The neck drive of a serving robot needs a cover that stays centred round the turning post, and on which a waiter may lean with 100 N at the rear edge. From the neck axis at the top of the drive's base plate, with y rearward, there is a bearing housing 42 mm across and 30 mm high, with a shoulder 7 mm up, and a steel shelf 97 mm up that has screw slots at x ±34, y 134, and prongs at x ±31 running back to y 191. A camera lens, 20 mm across, looks up at (0, 134) and ends 125 mm up. The white collar's edge rises from y +4 at height −81 to y −40 at height +27, and the dark rear liner's edge from y +6, 116 mm to each side, to y 178, 68 mm to each side, at height 125; 2,000 a year.

The gap round the post shows, so the bearing housing itself should centre the cover. A collar inside the hood slides over the housing with 0.2 mm of play and stands on its shoulder. Two thread-forming screws from below hold the rear; the slots in the shelf let the moulding shrink or grow without pulling the collar off centre.

It is moulded in dark ABS with 3 mm walls, to meet liner and collar along free curves. Collar, bosses and ribs all run vertically, so they leave the mould with the shell. The collar's bore widens up and down from its narrowest place, for draft.

Two ribs hang over the prongs with 0.2 mm of air. A leaning hand closes that gap, and the steel takes the load: the rear edge lies 43 mm behind the screws and the ribs 34 mm, so that 100 N there puts 127 N on two tips of 10 × 1.3 mm, or about 5 MPa. As struts 25 mm long, the ribs buckle only at some 200 N each. A raised bead round the post's hole keeps spilled drink from running in. The hole for the lens is 22 mm, which leaves 1 mm all round: over the 134 mm from the neck axis the moulding's shrinkage may stray by 0.2 mm, 20 °C of warmth adds 0.2 mm, and the bent shelf may lie 0.5 mm off, or 0.9 mm together. In a hole of 20.5 mm, with only 0.25 mm all round, the lens would then pull the hood off centre.

The model, in FreeCAD:

```python
"""Hood. The origin is the robot's, on the floor, with y rearward and z up: the neck axis is at y = -222, and the top of the drive's base plate at z = 1111."""

import math
import FreeCAD as App
import Part
from FreeCAD import Vector


def both(points):
    """The points and their mirror images across x = 0."""
    return [(side * p[0], *p[1:]) for p in points for side in (1, -1)]


WALL = 3
RIB_TIP = 1.3
SEAM = 0.4
DRAFT = 1
BOSS_D, PILOT_D = 6.6, 2.3  # for thread-forming screws ST2.9
FAR = 600
COLLAR_EDGE = [(-218, 1030), (-221, 1063), (-226, 1096), (-237, 1120), (-250, 1133), (-262, 1138)]
OVERHANG_ROWS = [(1000, 118, -218, -204, 6), (1030, 116, -216, -200, 6), (1060, 115, -208, -191, 6), (1082, 114, -199, -181, 6), (1111, 112, -180, -159, 5.5), (1129, 110, -161, -137, 5),
                 (1159, 104, -121, -93, 4.5), (1182, 97, -90, -53, 3.8), (1192, 93, -77, -30, 3.2), (1201, 89, -67, -21, 3), (1222, 79, -52, -20, 3), (1236, 68, -44, -22, 3)]
HOOD_TIPS = [(1030, -256, 1.9), (1096, -253, 2.3), (1133, -249, 2.5), (1147, -241, 2.1), (1162, -212, 2), (1177, -188, 2.1), (1206, -155, 2.7), (1236, -133, 3)]
HOOD_BOTTOM, HOOD_TOP, NECK_BEAD = 1032, 1236, (50, 2.5)  # the bead round the neck: across and high
SHAKE_Y = -222
HOOD_SCREWS = [(-34, -88), (34, -88)]
HOOD_SHELF_Z = 1208
CEILING_CAMERA_Y = -88
CEILING_HOLE = 22  # 1 mm all round the lens, for shrinkage, warmth and the bent shelf
HOOD_RESTS = both([(31, -54)])
HOOD_COLLAR_PLAY = 0.2
HOOD_COLLAR_WALL = 1.6
LEAD_IN = 1
NECK_Z = 1108
NECK_T = 3
NECK_TOP = NECK_Z + NECK_T
SHAKE_BEARING = (25, 37, 7)
BEARING_GAP = 8
HOUSING_D = 42
HOUSING_FLANGE = (52, 7)
HOUSING_LIP = 2
BEARINGS_TOP = NECK_TOP + 2 * SHAKE_BEARING[2] + BEARING_GAP
CROWN_H = 6
HOUSING_TOP = BEARINGS_TOP + HOUSING_LIP + CROWN_H
Z = Vector(0, 0, 1)


def blend(rows, at):
    """The row whose first number is at, on curves through the rows that never overshoot them."""
    rates = [[(v - u) / (b[0] - a[0]) for u, v in zip(a, b)] for a, b in zip(rows, rows[1:])]
    slopes = [rates[0], *([2 * p * q / (p + q) if p * q > 0 else 0 for p, q in zip(a, b)] for a, b in zip(rates, rates[1:])), rates[-1]]
    k = max([0] + [i for i in range(len(rates)) if rows[i][0] <= at])
    h = rows[k + 1][0] - rows[k][0]
    t = (at - rows[k][0]) / h
    return [(1 + 2 * t) * (1 - t) ** 2 * a + t * (1 - t) ** 2 * h * p + t * t * (3 - 2 * t) * b + t * t * (t - 1) * h * q
            for a, b, p, q in zip(rows[k], rows[k + 1], slopes[k], slopes[k + 1])]


def even(rows, count):
    """So many rows at even steps along the curve through the given ones."""
    run = [0]
    for a, b in zip(rows, rows[1:]):
        run.append(run[-1] + math.dist(a[:4], b[:4]))
    table = [(s, *row) for s, row in zip(run, rows)]
    return [blend(table, run[-1] * k / (count - 1))[1:] for k in range(count)]


def spline(points, start, end):
    """A smooth cubic through the points, one unit of parameter apart, with the given derivatives at its ends."""
    last = len(points) - 1
    factors, ways = [0], [start]
    for k in range(1, last):
        factors.append(1 / (4 - factors[-1]))
        ways.append(((points[k + 1] - points[k - 1]) * 3 - ways[-1]) * factors[-1])
    ways.append(end)
    for k in range(last - 1, 0, -1):
        ways[k] = ways[k] - ways[k + 1] * factors[k]
    poles = [points[0], points[0] + start * (1 / 3)]
    poles += [points[k] * 2 - points[k + 1] + (ways[k] * 2 + ways[k + 1]) * (1 / 3) for k in range(1, last)]
    poles += [points[-1] - end * (1 / 3), points[-1]]
    curve = Part.BSplineCurve()
    curve.buildFromPolesMultsKnots(poles, [4] + [1] * (last - 1) + [4], [float(k) for k in range(last + 1)], False, 3)
    return curve.toShape()


def arch(w, h, n, lean=0):
    """Half a squarish oval from (w, 0) over (0, h) to (-w, 0); its sides lean in by lean degrees."""
    spans, slope, points = 24, math.tan(math.radians(lean)), []
    for k in range(spans + 1):
        c, s = math.cos(k * math.pi / spans), abs(math.sin(k * math.pi / spans))
        r = (abs(c) ** n + s ** n) ** (-1 / n)
        points.append(Vector((w - slope * abs(h) * r * s) * r * c, h * r * s, 0))
    start, end = [Vector(-slope * abs(h), way * h, 0) * (math.pi / spans) for way in (1, -1)]
    return spline(points, start, end)


def bow(w, h, n):
    """An arch with draft, closed by its chord."""
    return Part.Wire([arch(w, h, n, DRAFT), Part.makeLine(Vector(-w, 0, 0), Vector(w, 0, 0))])


def hull(rows, wall=0, count=14, ends=(-1, 1)):
    """Half a body through level sections; with wall, the room inside it. ends shift the room's bottom and top."""
    rows = even(rows, count)
    sections = []
    for k, (z, w, mid, tip, n) in enumerate(rows):
        low, high, way = rows[max(k - 1, 0)], rows[min(k + 1, len(rows) - 1)], math.copysign(1, tip - mid)
        if wall:
            w -= wall * math.hypot(1, min(abs(high[1] - low[1]) / (high[0] - low[0]), 4))
            tip -= way * wall * math.hypot(1, min(abs(high[3] - low[3]) / (high[0] - low[0]), 4))
            mid -= way
            z += ends[0] * (k == 0) + ends[1] * (k == len(rows) - 1)
        sections.append(bow(w, tip - mid, n).translated(Vector(0, mid, z)))
    return Part.makeLoft(sections, True, False, False, 8)


def peg(at, way, d, length, draft=0):
    """A round rod from a point along a way, which widens by the draft."""
    more = length * math.tan(math.radians(draft))
    if draft:
        return Part.makeCone(d / 2, d / 2 + more, length, Vector(*at), way)
    return Part.makeCylinder(d / 2, length, Vector(*at), way)


def boss(at, way, length=60):
    """A cored screw boss from its face to the wall that it stands on."""
    return peg(at, way, BOSS_D, length, DRAFT / 2).cut(peg(Vector(*at) - way, way, PILOT_D, length + 2, -DRAFT / 2))


def one(shape):
    """The largest solid of a boolean's result."""
    return max(shape.Solids, key=lambda solid: solid.Volume)


def hood_rows():
    heights = sorted({row[0] for row in HOOD_TIPS} | {1060, 1111, 1190, 1220})
    return [(z, blend(OVERHANG_ROWS, z)[1], blend(OVERHANG_ROWS, z)[2] - 2 * SEAM, *blend(HOOD_TIPS, z)[1:]) for z in heights]


def hood_body(wall=0):
    return hull(hood_rows(), wall, 24, (-1, -wall))


def hood_outline():
    edge = [Vector(-FAR, y + SEAM / 2, z + SEAM) for y, z in COLLAR_EDGE]
    curve = Part.BSplineCurve()
    curve.interpolate(edge)
    lines = Part.makePolygon([edge[-1], Vector(-FAR, -FAR, edge[-1].z), Vector(-FAR, -FAR, 1300),
                              Vector(-FAR, 0, 1300), Vector(-FAR, 0, edge[0].z), edge[0]])
    outline = Part.Face(Part.Wire([curve.toShape(), *lines.Edges])).extrude(Vector(2 * FAR, 0, 0))
    return outline.cut(Part.makeBox(2 * FAR, 2 * FAR, HOOD_BOTTOM + 8, Vector(-FAR, -FAR, 0)))


def neck_bead():
    """The raised ring in which the neck post stands."""
    d, rise = NECK_BEAD
    return one(hood_body().translated(Vector(0, 0, rise)).common(peg((0, SHAKE_Y, COLLAR_EDGE[-1][1]), Z, d, 50, -2 * DRAFT)))


def hood_bore(way):
    """The hole for the neck post, which is narrowest at the top of the bearing housing."""
    return peg((0, SHAKE_Y, HOUSING_TOP - 2 * LEAD_IN), Z * way, HOUSING_D + HOOD_COLLAR_PLAY, 60, DRAFT / 2)


def hood_collar():
    """It goes over the bearing housing and stands on its flange."""
    collar = peg((0, SHAKE_Y, NECK_TOP + HOUSING_FLANGE[1]), Z, HOUSING_D + 3 * HOOD_COLLAR_PLAY + 2 * HOOD_COLLAR_WALL, 60, DRAFT / 2)
    return one(collar.common(hood_body(WALL / 2)))


def hood_rest(x, y):
    """A rib under the hood's rear edge, which lands on the neck bracket when a hand leans there."""
    ends = (HOOD_SHELF_Z + SEAM / 2, 10, RIB_TIP), (HOOD_TOP - 1, 14, RIB_TIP + 0.5)
    sections = []
    for z, wide, thick in ends:
        corners = [Vector(x + i * wide / 2, y + j * thick / 2, z) for i, j in ((-1, -1), (1, -1), (1, 1), (-1, 1))]
        sections.append(Part.makePolygon(corners + corners[:1]))
    return Part.makeLoft(sections, True, True)


def hood_moulding():
    room = hood_body(WALL)
    for x, y in HOOD_SCREWS:
        room = room.cut(boss((x, y, HOOD_SHELF_Z), Z))
    hood = hood_body().fuse(neck_bead())
    hood = hood.cut(room)
    hood = hood.common(hood_outline())
    hood = hood.fuse(hood_collar())
    for x, y in HOOD_RESTS:
        hood = hood.fuse(hood_rest(x, y))
    for way in (1, -1):
        hood = hood.cut(hood_bore(way))
    return hood.removeSplitter()


hood = hood_moulding()
hood = hood.cut(peg((0, CEILING_CAMERA_Y, HOOD_TOP + 1), -Z, CEILING_HOLE, 6))  # ceiling camera

result = hood
Part.show(result)
```
